An 85 kg arcade cabinet stands on four corner legs, 800 a year, in covered halls where players shove it with up to 300 N at 970 mm above the ground. Measured from the ground and from the leg's two outer faces, two 18 mm plywood panels meet the leg at right angles; each has its outer face 6 mm in, its lower edge 90 mm up and its end 35.2 mm from the corner's other outer face, and both run up to 1,082 mm, where a wooden sill lies across the top. Shelves inside are notched to leave the leg 48 mm each way, with a 7 mm radius in the notch's corner.

The leg has to hold two panels square and carry the cabinet on its lower end. I take planed oak, 45 mm square and sawn to 1,082 mm, which keeps 3 mm clear of the notches' straight edges in the shelves and 1.3 mm clear of their rounded corners.

Each inner face gets a groove 18.2 mm wide and 10 mm deep, so a panel enters by 9.8 mm and can be glued on both sides. The grooves leave 5.9 mm of wood outside each panel and do not meet inside the leg. They start with a half-round end just below 90 mm, so the panel's square corner seats without chiselling.

The leg is a full square up to 81 mm, where the grooves' round ends begin. If two legs take the whole shove, each sees 150 N at 90 mm, where the grooves are at full width and no panel fills them yet. On the 35 mm square of wood inside them, with a section modulus of 35³ / 6, that is 1.9 MPa, which is little for oak.

The part in FreeCAD (millimetres):

```python
"""Leg."""

import FreeCAD as App
import Part
from FreeCAD import Vector

RING = 1100  # the ring floor above the ground
SILL_BOTTOM = -18
LEG, PANEL_T, PANEL_IN, PANEL_FOOT, HOUSING, WOOD_FIT = 45, 18, 6, 90, 10, 0.2

LEG_TOP = RING + SILL_BOTTOM


def leg_groove(across, out):
    """Across the leg from its outer corner, and along it."""
    middle, r = PANEL_IN + PANEL_T / 2, (PANEL_T + WOOD_FIT) / 2

    def point(u, z):
        return out * LEG + across * u + Vector(0, 0, z)

    left, right = point(middle - r, PANEL_FOOT), point(middle + r, PANEL_FOOT)
    top_left, top_right = point(middle - r, LEG_TOP + 10), point(middle + r, LEG_TOP + 10)
    outline = Part.Wire([
        Part.Arc(left, point(middle, PANEL_FOOT - r), right).toShape(),
        Part.LineSegment(right, top_right).toShape(),
        Part.LineSegment(top_right, top_left).toShape(),
        Part.LineSegment(top_left, left).toShape(),
    ])
    return Part.Face(outline).extrude(out * -HOUSING)


X, Y = Vector(1, 0, 0), Vector(0, 1, 0)

leg = Part.makeBox(LEG, LEG, LEG_TOP)
for across, out in ((Y, X), (X, Y)):
    leg = leg.cut(leg_groove(across, out))

result = leg
Part.show(result)
```
